Two spray guns share one supply of paint and three of air. This part splits each supply in two inside a small box on the robot's column. Datum: the centre of the box's open back, x across, y up, z outward.

- Room: 82 mm wide, y from -57 to 57, z from 0 to 62, with 9 mm corner radii.
- Eight hose fittings, M8 x 1, enter from above through the box's wall at (x, z): trigger air (±9, 34), fan air (±9, 52), paint (±27, 25), atomising air (±27, 43).
- Four supply tubes arrive from behind on M8 x 1 fittings, 22 mm long. These may stand out of the box's back, into a window in the column 66 mm wide and 86 mm high, centred on the datum.
- A dump valve, M10 x 1 and 42 mm long, must drain the paint way from below.
- Two M4 screws come through the front at (0, 24) and (0, 42).
- Pressure: air 0.5 MPa, paint up to 0.6 MPa, with solvent flushing.
- 20 a year.

Four media must cross without meeting, so each gets a straight gallery on its own level, stepped diagonally by 9 mm in y and z. Every way is then a plain drilled hole in one block of 6061, with no core and no welded joint for solvent to attack.

The galleries are 7 mm, drilled from one side and closed by M8 x 1 plugs. Ports and inlets meet them through 5 mm bores. Where a bore passes a neighbouring gallery, 9 - 3.5 - 2.5 = 3 mm of metal is left, ample for 0.6 MPa.

The block is 80 x 60 x 52 mm, with 8 mm upper corners to clear the box's radii. Its back stands 10 mm inside the box's opening, and its underside at y = -4 leaves 53 mm for the dump valve. The paint gallery has a fourth bore, straight down to that valve at x = -27, so flushing sweeps the gallery from its inlet at x = 0 to there before the guns open. The other half, toward x = 27, and both ports keep their paint until thinner is driven through the open guns, so every flush must end with that.

The two lower corners are only 2 mm, to give the dump valve a full flat to seal on; they stand far from the box's radii. The valve's thread reaches x = -32, just where an 8 mm corner would begin, and at the rim of a 14 mm seal, x = -34, the face would fall away by 8 - √(8² - 2²) = 0.25 mm, so paint could leak there. With 2 mm the flat runs on to x = -38, 4 mm past the seal.

The model, in CadQuery:

```python
"""Valve block, on the brief's datum and axes. The names differ: UP and DOWN run along z, outward and inward; FAR and NEAR run along y, up and down."""

import cadquery as cq

HOSE_BOX_H = 130
HOSE_BOX_D = 70
HOSE_BOX_WALL = 8
PITCH = {3: 0.5, 4: 0.7, 5: 0.8, 6: 1.0, 8: 1.25, 10: 1.5, 12: 1.75}
UP, DOWN, BACK, FAR, NEAR = (0, 0, 1), (0, 0, -1), (-1, 0, 0), (0, 1, 0), (0, -1, 0)
SIDES = (1, -1)


def cutter(at, way, points):
    """points: the hole's half section, as radius and depth."""
    tool = cq.Workplane("XZ").polyline(points).close().revolve(360, (0, 0), (0, 1))
    return tool.val().moved(cq.Location(cq.Plane(origin=at, normal=way)))


def drilled(at, way, d, depth):
    """depth: of the full diameter."""
    r, point = d / 2, depth + 0.3 * d + 1
    return cutter(at, way, [(0, -2), (r, -2), (r, point - 0.6 * r), (0, point)])


def tapped(at, way, size, length, pitch=0, depth=0):
    """length: what the screw needs, or the wall's thickness; the tap goes two pitches further."""
    pitch = pitch or PITCH[size]
    d = round(size - pitch + 0.001, 1)
    r, mouth, thread = d / 2, size / 2, length + 2 * pitch
    depth = depth or length + 4 * pitch + 0.3 * d  # to the drill's point
    return cutter(at, way, [
        (0, -2), (mouth, -2), (mouth, thread), (r, thread), (r, depth - 0.6 * r), (0, depth),
    ])


VALVE_WAYS = {  # the ports' x and z, the gallery's y, the inlet's x and its tube
    "trigger air": (9, 34, 26, 18, 6), "fan air": (9, 52, 8, 6, 8), "paint": (27, 25, 35, 0, 6), "atomising air": (27, 43, 17, -12, 8),
}
VALVE_W, VALVE_LOW, VALVE_TOP, VALVE_BACK, VALVE_BORE, GALLERY_D, GALLERY_PLUG_L = 80, -4, HOSE_BOX_H / 2 - HOSE_BOX_WALL - 1, 10, 5, 7, 8
HOSE_BOX_FLOOR = HOSE_BOX_D - HOSE_BOX_WALL
VALVE_SCREWS = [(0, 24), (0, 42)]
DUMP_PORT = (-VALVE_WAYS["paint"][0], VALVE_LOW, VALVE_WAYS["paint"][1])

holes = []
for x, z, y, inlet, _ in VALVE_WAYS.values():
    holes += [
        tapped((VALVE_W / 2, y, z), BACK, 8, GALLERY_PLUG_L, 1, depth=VALVE_W / 2 + x + GALLERY_D * 0.7),
        tapped((inlet, y, VALVE_BACK), UP, 8, 6, 1),
        drilled((inlet, y, VALVE_BACK), UP, VALVE_BORE, z - VALVE_BACK - 1),
    ]
    for side in SIDES:
        holes += [
            tapped((side * x, VALVE_TOP, z), NEAR, 8, 6, 1),
            drilled((side * x, VALVE_TOP, z), NEAR, VALVE_BORE, VALVE_TOP - y - 1),
        ]
holes += [
    tapped(DUMP_PORT, FAR, 10, 8, 1),
    drilled(DUMP_PORT, FAR, VALVE_BORE, VALVE_WAYS["paint"][2] - VALVE_LOW - 1),
]
holes += [tapped((*p, HOSE_BOX_FLOOR), DOWN, 4, 8) for p in VALVE_SCREWS]

# Its upper corners clear the box's radii; the lower ones leave a full flat under the dump valve's seal.
block = (
    cq.Workplane("XY", origin=(0, (VALVE_TOP + VALVE_LOW) / 2, VALVE_BACK))
    .box(VALVE_W, VALVE_TOP - VALVE_LOW, HOSE_BOX_FLOOR - VALVE_BACK, centered=(True, True, False))
    .edges("|Z and >Y").fillet(8)
    .edges("|Z and <Y").fillet(2)
)

result = cq.Workplane(obj=block.val().cut(*holes).clean())
```
